On a small drone's rotor, two blades swing on bosses of a hub. Something has to keep them from lifting off, and that is this piece.

Let z = 0 be the top of the hub's bosses, with the rotor's axis at the origin. The two blade bosses are 2.4 mm across at x = ±5, with 1 mm pilot holes for 1.2 x 3.5 mm screws. The screw heads are 2.3 mm across and 1 mm high, and the threads should reach 2.8 mm below z = 0. A third boss of 3.8 mm stands on the axis. The blades' eyes, 2.9 mm in radius, lie 0.1 mm below z = 0 and must stay free; each blade lifts with up to 0.1 N.

When the drone is folded, its top shell is 2.8 mm above z = 0. The rotor turns at up to 15,500 rpm. We need 200,000 a year.

The load is small and the room above is low, so this is a thin plate, moulded in nylon, which stands being clamped under screw heads.

Its outline is a slot of 15.5 x 6.5 mm, which covers most of both eyes. The underside is flat and rests on the three bosses. The screws clamp it there, not on the blades, so the eyes keep their 0.1 mm.

Under the heads the plate is 0.7 mm thick, which leaves the 3.5 mm screws 2.8 mm in the hub. A ridge 4 mm wide and 0.5 mm high runs along the top and stiffens the plate. Round bores of 2.6 mm in it let the heads down to the plate, so they end 1.7 mm above the bosses and clear the shell by 1.1 mm. Between them the ridge is hollowed, which saves weight.

The shape is the same on both sides of the axis, so it needs no balancing. The upper edges are rounded.

CAD program (CadQuery, mm):

```python
"""Hub cap."""

import cadquery as cq

HINGE_X = 5
HUB_L = 15.5
HUB_W = 6.5
HUB_T = 0.7
BLADE_SCREW = (1.2, 3.5)
CAP_RIDGE, CAP_RIDGE_H, CAP_POCKET, CAP_BORE_D, CAP_HOLE_D = (13.8, 4), 0.5, (6.8, 2.7), 2.6, 1

HINGES = [(-HINGE_X, 0), (HINGE_X, 0)]


def level(z):
    return cq.Workplane("XY", origin=(0, 0, z))


ridge = level(HUB_T).slot2D(*CAP_RIDGE).extrude(CAP_RIDGE_H).edges(">Z").fillet(0.2)

bosses = level(HUB_T).pushPoints(HINGES).circle(CAP_RIDGE[1] / 2 - 0.05).extrude(CAP_RIDGE_H)
pocket = level(HUB_T).rect(*CAP_POCKET).extrude(CAP_RIDGE_H).cut(bosses)
bores = level(HUB_T).pushPoints(HINGES).circle(CAP_BORE_D / 2).extrude(CAP_RIDGE_H)

holes = (
    level(0)
    .circle(CAP_HOLE_D / 2)
    .pushPoints(HINGES)
    .circle(BLADE_SCREW[0] / 2 + 0.05)
    .extrude(HUB_T)
)

result = (
    level(0)
    .slot2D(HUB_L, HUB_W)
    .extrude(HUB_T)
    .edges(">Z")
    .fillet(0.45)
    .union(ridge)
    .cut(pocket)
    .cut(bores)
    .cut(holes)
)
```
